The control panel on top of a floor robot needs a cover through which red digits shine and fingers are sensed. It closes a round pod whose flat rim is 224 mm across; heights count from that rim. Just inside the rim a dust lip, 216.6 mm across, rises 2 mm. The touch board, 160 mm in diameter, has its upper face 1.4 mm below the rim. Four 2.9 mm tapping screws come up through the board on a 124 mm circle, and their tips reach 7 mm above the rim. The hood around the pod is 12 mm higher than the rim, and the cover shouldn't stand above it. People sit on it with 1,000 N and spill drinks on it. We need 4,000 a year.

No screw may show on a surface that people touch, wipe and sit on, so the cover is one closed cap, fastened from below. Tinted polycarbonate hides the board when it is dark, lets the red digits through, and is tough enough for a seat. It is moulded, with the gate at the rim, clear of the face.

The cap is 224 mm across with a 2.5 mm wall. Its top rises from 9 mm at the edge to 11 mm in the middle, so liquid runs off and the hood stays 1 mm higher. The edge is rounded to 6 mm. Inside, 1.2 mm stays free round the dust lip.

Between the board and the cap lie 9 to 10 mm of air, through which flat pads on the board won't reliably feel a finger. So the board's designer is asked for a touch spring on each pad, which stands 11 mm above the board when free. The cap presses the springs down by 1 to 2 mm, and its underside is smooth where they touch it.

Four bosses reach down to the board. They hold the screws and prop the middle of the cap, so the rim doesn't carry the sitter alone. Their pilots are 2.45 mm wide and 9.1 mm deep, 0.7 mm deeper than the screws reach. The seat load is still to be tested.

The part in CadQuery (millimetres):

```python
"""Touch lens. The pod's rim lies at z = 532, and the pod's axis at y = -9."""

from math import asin, cos, sin
import cadquery as cq

THIN = 2.5
BOSS_D = 6.4
PILOT = 2.3
BOWL_Y = -9
POD_R = 112
POD_RIM_Z = 532
LENS_EDGE_Z = 541
LENS_Z = 543
TOUCH_SCREW_R = 62
BOARD_T = 1.6
TOUCH_Z = 529


def ring_of(r, count, z, start=45):
    """Evenly spaced spots round the pod's axis."""
    return cq.Workplane("XY", origin=(0, BOWL_Y, z)).polarArray(r, start, 360, count)


def lens_body(inset):
    r, edge, top = POD_R - inset, LENS_EDGE_Z - inset, LENS_Z - inset
    # the top is a shallow dome, level at the axis
    dome_r = ((r - 0.3) ** 2 + (top - edge) ** 2) / (2 * (top - edge))
    half = asin((r - 0.3) / dome_r) / 2
    return (
        cq.Workplane("XZ", origin=(0, BOWL_Y, 0))
        .moveTo(0, top)
        .lineTo(0, POD_RIM_Z)
        .lineTo(r, POD_RIM_Z)
        .lineTo(r - 0.3, edge)
        .threePointArc((dome_r * sin(half), top - dome_r * (1 - cos(half))), (0, top))
        .close()
        .revolve(360, (0, 0), (0, 1))
        .edges(cq.selectors.RadiusNthSelector(0))  # the dome's outer edge
        .fillet(6 - inset)
    )


lens = lens_body(0)
lens = lens.cut(lens_body(THIN))  # smooth inside, where the board's touch springs press

# screw bosses: they stand on the touch board
spots = ring_of(TOUCH_SCREW_R, 4, TOUCH_Z + BOARD_T)
lens = lens.union(spots.circle(BOSS_D / 2).extrude(10, taper=-0.6))
spots = ring_of(TOUCH_SCREW_R, 4, TOUCH_Z + BOARD_T)
lens = lens.cut(spots.circle((PILOT + 0.15) / 2).extrude(9.1))

result = lens
```
